- Lower half of a child's four-pole plug; covers 2 × 2 studs.
- Datum: middle of its underside, z up.
- Seats on two studs, 4.86 mm across and 1.6 mm high, at (±4, 4).
- Socket round (0, -4): a rim 12.6 × 6 mm, 1.6 mm high, with feet to y = -7.7. Its window is 10 × 3.6 mm at the mouth, narrows by 0.1 mm and ends 2 mm below the studs' face.
- Four blades in that window, at x = ±0.85 and ±2.55, each 1.2 × 0.5 mm, tips at z = 1.
- Four flat forks grip them: 0.4 mm thick, legs 1.8 mm wide down to z = -1.6, heads 5 mm wide from z = 3 up.
- A cap closes it at z = 3, and is welded on by ultrasound. Its inside is 13.4 mm square. It leaves the ribbon a way 1.6 mm high, with a 0.3 mm rib across the roof.
- A ribbon of four 1.2 mm cores leaves toward -y and gets tugged.
- 50,000 a year.

A child will push this plug on at a slant, so plastic has to find the socket before metal does. A tongue of 9.6 × 3.3 mm surrounds the forks and reaches z = -1.9. It enters the rim 0.9 mm before the forks meet the blades, with about 0.15 mm of room across the row.

The body is ABS, 15.8 mm square and 3 mm high. Two round seats of 4.8 mm grip the studs. A pocket 1.7 mm high clears the rim, and is open toward -y for its feet. Inside the tongue a 6.9 × 1 mm slot takes the blades, and four slots of 0.5 × 2 mm pass the forks' legs. The forks' wider heads rest on the top face.

A raised tongue on that face holds the cap within 0.05 mm sideways and toward -y. Toward +y it can't, as its near end lies 9.25 mm from the cap's wall on the ribbon's side. Two lugs stop that wall, again within 0.05 mm: they are 2 mm wide, 1 mm long and 0.8 mm high, and stand at x = ±5.5 with their outer ends at y = -6.65, on either side of the forks and the ribbon. The ridge that melts away in the weld isn't drawn; it must be added, some 0.3 mm high, to this face or to the cap's rim. Toward -y a shelf carries the ribbon, with a 0.3 mm rib across it that bites into the cores. The mould parts at the top face and is gated in the shelf's end.

The part in CadQuery (millimetres):

```python
"""Plug base."""

import cadquery as cq

U = 8  # pitch of studs and holes
PLAY = 0.1  # each side of a brick stands this far inside the grid
GRIP = 4.8  # diameter of a seat that grips a stud
STUD_H = 1.6
LEAD = 0.3  # lead-in chamfer
DRAFT = 0.6
UP = (True, True, False)


def row(n):
    return [(i - (n - 1) / 2) * U for i in range(n)]


def size(n):
    return n * U - 2 * PLAY


RIBBON_GRIP = 1  # the ribs of base and cap pinch the ribbon's cores to this
PORT = (12.6, 6)
PORT_DEPTH = 2
CONTACT_PITCH = 1.7
CONTACTS = [x / U * CONTACT_PITCH for x in row(4)]
PLUG_SPLIT = 3
RELIEF = 8.6
RELIEF_L = 5.4
RELIEF_WAY = (6.7, 1.6)
TONGUE, TONGUE_LOW, BLADE_WAY = (9.6, 3.3), PLAY - PORT_DEPTH, (6.9, 1)
FORK_T = 0.4
FORK_LEGS = 1.8
PLUG_WALL, RIB_H = 1.2, (RELIEF_WAY[1] - RIBBON_GRIP) / 2


def grip_rib(low):
    """One of the two ribs that pinch the ribbon."""
    return cq.Workplane("XY", origin=(0, -U - RELIEF_L / 2, low)).box(
        RELIEF_WAY[0] - 0.2, 1, RIB_H, centered=UP
    )


studs = [(x, U / 2) for x in row(2)]

relief = cq.Workplane(
    "XY", origin=(0, -U - RELIEF_L / 2 + PLAY, PLUG_SPLIT - PLUG_WALL)
).box(RELIEF, RELIEF_L, PLUG_WALL, centered=UP)

# a tongue that locates the cap
cap_tongue = cq.Workplane("XY", origin=(0, U / 2 + 0.6, PLUG_SPLIT)).box(
    size(2) - 2 * PLUG_WALL - PLAY, U - 2 * PLUG_WALL - 1.5, 0.8, centered=UP
)

# lugs that stop the cap toward +y
lugs = (
    cq.Workplane("XY", origin=(0, PLUG_WALL + PLAY / 2 - size(2) / 2, PLUG_SPLIT))
    .pushPoints([(-5.5, 0), (5.5, 0)])
    .box(2, 1, 0.8, centered=(True, False, False))
)

seats = cq.Workplane("XY").pushPoints(studs).circle(GRIP / 2).extrude(STUD_H + PLAY)

port = cq.Workplane("XY", origin=(0, -U / 2 - 0.7, 0)).box(
    PORT[0] + 0.3, PORT[1] + 1.7, STUD_H + PLAY, centered=UP
)

tongue = (
    cq.Workplane(
        cq.Plane(origin=(0, -U / 2, STUD_H + PLAY), xDir=(1, 0, 0), normal=(0, 0, -1))
    )
    .placeSketch(cq.Sketch().rect(*TONGUE).vertices().fillet(0.6))
    .extrude(STUD_H + PLAY - TONGUE_LOW, taper=DRAFT)
    .faces("<Z")
    .edges()
    .chamfer(LEAD)
)

blade_way = cq.Workplane("XY", origin=(0, -U / 2, TONGUE_LOW)).box(
    *BLADE_WAY, STUD_H - TONGUE_LOW, centered=UP
)

forks = (
    cq.Workplane("XY", origin=(0, -U / 2, TONGUE_LOW))
    .pushPoints([(x, 0) for x in CONTACTS])
    .box(FORK_T + PLAY, FORK_LEGS + 2 * PLAY, PLUG_SPLIT - TONGUE_LOW, centered=UP)
)

result = (
    cq.Workplane("XY")
    .box(size(2), size(2), PLUG_SPLIT, centered=UP)
    .union(relief)
    .union(cap_tongue)
    .union(lugs)
    .cut(seats)
    .cut(port)
    .union(tongue)
    .cut(blade_way)
    .cut(forks)
    .union(grip_rib(PLUG_SPLIT))
)
```
